Where a shaft of a dry vacuum pump passes an end plate at 6,000 rpm, this ring helps to keep bearing and gear oil out of the gas; there are four in a pump, 6,000 a year. It sits on a 25 mm seat against a shaft shoulder, and from that shoulder a chamber of 37 mm bore surrounds it up to 7.5 mm, a 30 × 40 × 7 mm lip seal runs on it from there to 14.5 mm, and at 16.5 mm a nut clamps the inner ring of a 6204 bearing, 28.6 mm across its shoulder, against it. The seal is slid on afterwards from the bearing's side, and the ring must last from one overhaul to the next with oil on one side and possibly moist gas on the other.

A lip rubs on this ring at π × 0.030 × 100 = 9.4 m/s until the overhaul, and moist gas may reach it. 420 stainless steel resists the moisture and can be hardened, here to 52 HRC. The ring is turned from hollow bar, then ground in the bore, on the 30 mm seal track and on both ends, because the bearing seats on one end and the shaft's shoulder on the other.

Three fins, 1 mm thick and 36.5 mm in diameter, fling oil off and leave 0.25 mm to the chamber's wall. The grooves between them are 2 mm wide and 3 mm deep, with round floors. A third groove, beside the track and 0.5 mm deeper than it, gives the grinding wheel room to run out.

Over the last millimetre the track tapers to 28 mm. That leads the seal's lip on, and keeps the end face within the bearing's 28.6 mm shoulder.

The model, in CadQuery:

```python
"""Labyrinth ring. Three fins fling off oil, the lip seal runs on its hardened neck, and the bearing is clamped against its ground end."""

import cadquery as cq

LEAD_IN = 1
RING_SEAT = 25
END_T = 34  # depths in an end plate count from the stator
LABYRINTH_AT, LABYRINTH_W, LABYRINTH_BORE = 3.5, 7, 37
SEAL_D = 30
BEARING_W = 14
BEARING_AT = END_T - BEARING_W
LABYRINTH_L = BEARING_AT - LABYRINTH_AT
ABUTMENT_D = 28

LABYRINTH_D, LABYRINTH_R = LABYRINTH_BORE - 0.5, 1
LABYRINTH_GROOVES = [(30.5, 2), (30.5, 5), (SEAL_D - 1, LABYRINTH_W + LABYRINTH_R)]  # root and middle; the last frees the grinding wheel

r, track, bore = LABYRINTH_D / 2, SEAL_D / 2, RING_SEAT / 2
ring = (
    cq.Workplane("XZ")
    .polyline([
        (bore, 0.5),
        (bore + 0.5, 0),
        (r, 0),
        (r, LABYRINTH_W),
        (track, LABYRINTH_W),
        (track, LABYRINTH_L - LEAD_IN),
        (ABUTMENT_D / 2, LABYRINTH_L),
        (bore, LABYRINTH_L),
    ])
    .close()
    .revolve(360, (0, 0, 0), (0, 1, 0))
)

for root, z in LABYRINTH_GROOVES:
    groove = (
        cq.Workplane("XZ")
        .moveTo(r, z - LABYRINTH_R)
        .lineTo(root / 2 + LABYRINTH_R, z - LABYRINTH_R)
        .threePointArc((root / 2, z), (root / 2 + LABYRINTH_R, z + LABYRINTH_R))
        .lineTo(r, z + LABYRINTH_R)
        .close()
        .revolve(360, (0, 0, 0), (0, 1, 0))
    )
    ring = ring.cut(groove)

result = ring
```
